Three cable looms, up to 12 mm thick, rise through the middle of a robot's turret and must be tied just above its deck, because below that point they twist 150° each way. Take the turning axis and the deck's top as datum. The looms stand side by side at 14 mm pitch, the middle one in line with the axis, and are to be held 60 to 95 mm above the deck. Two M5 threads in the deck lie 34 mm forward of the axis, at 33 and 51 mm to the left. A 62 mm seal round the axis must stay free. The chamber is dry and closed, and a fitter works from above; 300 a year.

The threads lie to one side and the looms over the axis, so the bracket must reach sideways as well as up. I cut it from 4 mm stainless 304 and fold it once, which needs no weld or paint. The foot is 34 mm wide with two 6 mm holes, and its flat part starts just outside the seal.

The upright leg carries a tongue offset 42 mm sideways, which brings its centre over the axis. At 36 mm wide it backs the centres of all three looms at their 14 mm pitch. Ties go round it 78 mm above the deck, and ears standing 4 mm out on each side stop them slipping off the top. The inside bend radius is 6 mm, one and a half thicknesses, easy for this steel. Edges are deburred, since the looms lie against them.

The model, in CadQuery:

```python
"""Tie bracket. X points forward, Y left and Z up; the origin lies on the deck's top, 10 mm forward of the turning axis and 42 mm to its left."""

import math
import cadquery as cq

BRACKET_SCREWS = [(24, -9), (24, 9)]
BRACKET_T, TIE_BAR_Z = 4, 78
TIE_TONGUE = [(17, -6), (-24, -6), (-24, 6), (-20, 6), (-20, 12), (-64, 12), (-64, 6), (-60, 6), (-60, -20), (-17, -20)]

t, foot, width = BRACKET_T, 34, 34
bend = 2.5 * t
inner = bend - t
c45 = math.cos(math.radians(45))

# Foot and bend, drawn from the side
piece = (
    cq.Workplane("XZ")
    .moveTo(foot, 0)
    .lineTo(bend, 0)
    .threePointArc((bend - bend * c45, bend - bend * c45), (0, bend))
    .lineTo(t, bend)
    .threePointArc((bend - inner * c45, bend - inner * c45), (bend, t))
    .lineTo(foot, t)
    .close()
    .extrude(width / 2, both=True)
    .edges("|Z and >X")
    .fillet(4)
)

# Leg with the tongue for the tie bar
leg = (
    cq.Workplane("YZ")
    .polyline([(-width / 2, bend), (width / 2, bend)] + [(y, TIE_BAR_Z + z) for y, z in TIE_TONGUE])
    .close()
    .extrude(t)
    .edges("|X and (not <Z)")
    .fillet(1.5)
)

# Screw holes in the foot
holes = cq.Workplane("XY").pushPoints(BRACKET_SCREWS).circle(6 / 2).extrude(t)

result = piece.union(leg).cut(holes)
```
